- The fixed half of a rail bogie's swivel: it holds a rubber pad that carries the car. 12 a year.
- Datum: the top of the bogie's 15 mm plate, which has a 100.5 hole and six M12 threads on a 272 circle. Below the plate, 125 mm is free.
- Inside go a rubber pad, 229.6 across and 12 thick, then a plastic liner of 229.2. The pad's underside is 8 above the datum.
- The car's underside is 45 above the datum and tilts 0.014 rad.
- A 45 mm centre pin stands on the datum level, held down by an M24 bolt.
- A pressure capsule, M12x1.5 with a 10.3 probe, reaches the pad from below.
- Loads: 180 kN down, which the pad turns into 4.5 MPa all round; up to 60 kN sideways.
- The lathe takes 300 mm.

Everything but the bolt holes and the capsule's port is round, so I turn it from S355, with a flange of 298 to suit the lathe. The bore is 230, which shuts the rubber in. The pad presses outward like a fluid: 4.5 x 115 / 10 = 52 MPa of hoop stress in a 10 mm wall, with the 15 mm flange stiffening its foot.

The wall stops at 39, 6 below the car's underside; the tilt uses 0.014 x 125 = 1.8 of that.

A boss of 100 enters the plate's hole with 0.25 play at the radius. The six 13.5 bolt holes have 0.75, so the boss takes the sideways load before the screws do. The boss is 36 deep for the M24 thread, and a 45 mm socket in the floor centres the pin. The capsule's port runs up through the boss, 37 mm off centre, clear of the bolt, and opens in the floor under the pad.

The part in CadQuery (millimetres):

```python
"""Bolster bowl."""

import cadquery as cq

BOLSTER_Z = 775
FRAME_MID = 730
BOWL_D = 220
BOWL_PCD = 272
BOWL_FLANGE = 15
BOWL_FLOOR = 8
BOWL_BOSS = 36
LINER_T = 5
CENTRE_PIN_D = 45
CAPSULE_AT = (0, -37)
PROBE_D = 10.5
CLEAR = {3: 3.4, 4: 4.5, 5: 5.5, 6: 6.6, 8: 9, 10: 11, 12: 13.5, 16: 17.5, 20: 22, 24: 25}

BOWL_H, BOWL_BORE = BOLSTER_Z - FRAME_MID - 6, BOWL_D / 2 + LINER_T

# half section (r, z), with its chamfers
profile = [
    (12, -BOWL_BOSS),
    (49, -BOWL_BOSS), (50, -BOWL_BOSS + 1),
    (50, 0),
    (148, 0), (149, 1),
    (149, BOWL_FLANGE - 1), (148, BOWL_FLANGE),
    (BOWL_BORE + 10, BOWL_FLANGE),
    (BOWL_BORE + 10, BOWL_H - 1), (BOWL_BORE + 9, BOWL_H),
    (BOWL_BORE + 1, BOWL_H), (BOWL_BORE, BOWL_H - 1),
    (BOWL_BORE, BOWL_FLOOR),
    (CENTRE_PIN_D / 2 + 0.5, BOWL_FLOOR), (CENTRE_PIN_D / 2, BOWL_FLOOR - 0.5),
    (CENTRE_PIN_D / 2, 0),
    (12, 0),
]
bowl = cq.Workplane("XZ").polyline(profile).close().revolve(360, (0, 0, 0), (0, 1, 0))

flange_holes = (
    cq.Workplane("XY")
    .polarArray(BOWL_PCD / 2, 0, 360, 6)
    .circle(CLEAR[12] / 2)
    .extrude(BOWL_FLANGE)
)

# the capsule port opens in the underside of the boss
capsule_port = cq.Workplane("XY", origin=(*CAPSULE_AT, -BOWL_BOSS))
probe_hole = capsule_port.circle(PROBE_D / 2).extrude(BOWL_BOSS + BOWL_FLOOR)
capsule_hole = capsule_port.circle(12 / 2).extrude(14)

result = bowl.cut(flange_holes).cut(probe_hole).cut(capsule_hole)
```
